- Planet gear in the slow, heavily loaded stage of a wheel drive.
- Meshes with a sun of 21 teeth and a fixed ring of 63 teeth, both module 1.5 with a 25 degree pressure angle. Centre distance to the sun: 31.5 mm.
- Sits in a carrier window 43.4 mm long. At each end a loose washer, 15 x 22 x 1, goes in sideways after the gear; 0.2 mm of play per side.
- Turns on a 15 mm pin with two needle cages, each 20 mm long and 19 mm over the rollers. The rollers run directly in this part.
- Load at peak: 9.5 kN at each of the two meshes, 19 kN on the bore. A third of that for long running.
- Turns at up to 1,800 rpm on its pin, in oil.
- Needed: 800 a year.

Sun and ring leave 21 teeth for the planet. Its width is all the window allows, 43.4 less two washers and the play: 41 mm. At peak the plain contact formula gives about 1,670 MPa on the flanks, and 960 at the long-running load. Only a hard skin over a tough core stands that, so it is 16MnCr5, turned, hobbed and case-hardened to 60 HRC. Hardening warps the teeth, and the load would gather at one end of them, so a gear shop then grinds and crowns the flanks to ISO 1328 grade 6. The program draws them straight, without the crown.

The same hard case makes the bore a needle race. It is ground to 19.02 mm after hardening and takes both cages end to end, 40 of its 41 mm. Between bore and tooth roots 4.4 mm of rim remains.

The end faces are flat. A recess for the washers would save length, but they have to slide in sideways past the gear, and a recess would catch them. The teeth are cut slightly thin for backlash, and small chamfers break the ends.

The part in build123d (millimetres):

```python
"""Output planet."""

import math
from collections import namedtuple
from build123d import *

Turned = namedtuple("Turned", "start outside inside grooves", defaults=((), ()))
Teeth = namedtuple("Teeth", "module count root tip")


def polar(r, angle):
    return r * math.cos(math.radians(angle)), r * math.sin(math.radians(angle))


CHAMFER = 0.5
PINION = Teeth(1.5, 21, 27.75, 34.5)  # suns and planets
BACKLASH = 0.15
PRESSURE_ANGLE = 25
PLANET2_W = 41
NEEDLE_D = 19
PLANET_BORE = NEEDLE_D + 0.02
PLANET2 = Turned(0, [(PINION.tip, PLANET2_W, 0.3)], [(PLANET_BORE, PLANET2_W, 0.2)])


def contour(start, steps, inside=False):
    """The (radius, z) corners of a row of steps, with every outer corner chamfered."""
    points, way = [], -1 if inside else 1
    for k, (d, end, *own) in enumerate(steps):
        r, z = d / 2, steps[k - 1][1] if k else start
        size = (own[0] if own else CHAMFER) if d else 0
        deep, long = size if isinstance(size, tuple) else (size, size)
        first = deep and (k == 0 or way * (d - steps[k - 1][0]) > 0)
        last = deep and (k == len(steps) - 1 or way * (d - steps[k + 1][0]) > 0)
        points += [(r - way * deep, z), (r, z + long)] if first else [(r, z)]
        points += [(r, end - long), (r - way * deep, end)] if last else [(r, end)]
    return list(dict.fromkeys((round(r, 6), round(z, 6)) for r, z in points))


def diameter_at(steps, z):
    return next((step[0] for step in steps if z < step[1]), 0)


def groove_mouth(shape, groove):
    """The diameter that a groove is cut into."""
    z, width, d = groove
    return min((diameter_at(steps, z + width / 2) for steps in (shape.outside, shape.inside)), key=lambda mouth: abs(mouth - d))


def half_section(shape):
    inside = shape.inside or [(0, shape.outside[-1][1])]
    with BuildSketch(Plane.XZ) as sketch:
        Polygon(*contour(shape.start, shape.outside), *contour(shape.start, inside, True)[::-1], align=None)
        for z, width, d in shape.grooves:
            mouth = groove_mouth(shape, (z, width, d))
            with Locations(((d + mouth) / 4, z + width / 2)):
                Rectangle(abs(mouth - d) / 2, width, mode=Mode.SUBTRACT)
    return sketch.sketch


def flank(teeth, thinner, points=5):
    """(radius, half angle) up an involute flank."""
    pitch_r, alpha = teeth.module * teeth.count / 2, math.radians(PRESSURE_ANGLE)
    base_r = pitch_r * math.cos(alpha)
    at_base = (math.pi * teeth.module / 2 - thinner) / (2 * pitch_r) + math.tan(alpha) - alpha
    low = max(base_r, teeth.root / 2)
    radii = [low + (teeth.tip / 2 - low) * k / (points - 1) for k in range(points)]
    rolls = [math.acos(min(base_r / r, 1)) for r in radii]
    return [(r, math.degrees(at_base - math.tan(roll) + roll)) for r, roll in zip(radii, rolls)]


def toothed(teeth, thinner, z=0):
    """The outline of a toothed wheel, with a tooth on +x."""
    side, pitch, root = flank(teeth, thinner, 3), 360 / teeth.count, teeth.root / 2
    foot, up, down = side[0][1], [polar(r, -half) for r, half in side], [polar(r, half) for r, half in side[::-1]]
    with BuildLine() as tooth:
        ThreePointArc(*up)
        ThreePointArc(up[-1], (teeth.tip / 2, 0), down[0])
        ThreePointArc(*down)
        if side[0][0] > root:
            Line(polar(root, -foot), up[0])
            Line(down[-1], polar(root, foot))
        ThreePointArc(*[polar(root, turn) for turn in (foot, pitch / 2, pitch - foot)])
    return Face(Wire([Pos(0, 0, z) * Rot(0, 0, k * pitch) * edge for k in range(teeth.count) for edge in tooth.edges()]))


def tooth_gaps(teeth, lash, z):
    """What a hob takes from a blank."""
    wheel = toothed(teeth._replace(tip=teeth.tip + 0.1), lash / 2, z)
    return Face(Wire.make_circle(teeth.tip / 2 + 1, Plane.XY.offset(z)), [wheel.outer_wire()])


blank = PLANET2
width = PLANET2_W

with BuildPart() as gear:
    revolve(half_section(blank), Axis.Z)
    extrude(tooth_gaps(PINION, BACKLASH, 0), width, dir=(0, 0, 1), mode=Mode.SUBTRACT)

result = gear.part
```
